- Last stop of a robot's elbow: it stands on the forearm and meets the link arm's wall if the elbow runs past either limit.
- z = 0 is the forearm's face, z outward.
- Hole in the forearm: 18 H7, 34 deep, with a 6 mm hole behind it for a drift.
- The link arm's wall passes with an edge rounded from z = 26 to 37, and is nearly flat beyond.
- A polyurethane sleeve, 15 inside, 25 outside and 22 long, cushions light knocks at that height. It needs a seat.
- Run-on at full speed: 100 J. The pin may be ruined, but the aluminium castings may not; keep the force near 10 kN.
- Coolant spray. 800 a year, plus spares.

The pin is meant to give way, so I want soft, tough steel and a known bending force. I turn it from annealed S235 bar and zinc plate it.

At 18 mm its full plastic moment is 18³ / 6 × 340 MPa = 330 N m. As the pin leans away, the wall's edge bears about 35 mm above the hole, so the pin bends at 330 / 0.035 = 9.4 kN. Bending by 18°, or 0.31 rad, absorbs about 100 J. A hardened pin would pass a far higher force to the castings or snap.

It is turned 0.05 mm over the hole and pressed in for the full 34 mm. The drift hole behind lets it be driven out and renewed.

At z = 28 it steps down to 14.9 mm, which carries the sleeve up to the end at z = 50. The shoulder sets the sleeve at the wall's height. Its 15 mm bore slides on with 0.1 mm of play, so it is glued to the seat, or it would work off the free end. Both ends have 1 mm chamfers, the lower one to start the press fit.

The part in CadQuery (millimetres):

```python
"""Stop pin."""

import cadquery as cq

PIN_D = 18
PIN_TIGHT = 0.05
PIN_SUNK = 34
PIN_SHOULDER = 28
PIN_HIGH = 50
BUFFER_BORE = 15

pin = (
    cq.Workplane("XY", origin=(0, 0, -PIN_SUNK))
    .circle((PIN_D + PIN_TIGHT) / 2)
    .extrude(PIN_SUNK + PIN_SHOULDER)
    .faces(">Z")
    .workplane()
    .circle((BUFFER_BORE - 0.1) / 2)
    .extrude(PIN_HIGH - PIN_SHOULDER)
    .faces("<Z or >Z")
    .edges()
    .chamfer(1)
)

result = pin
```
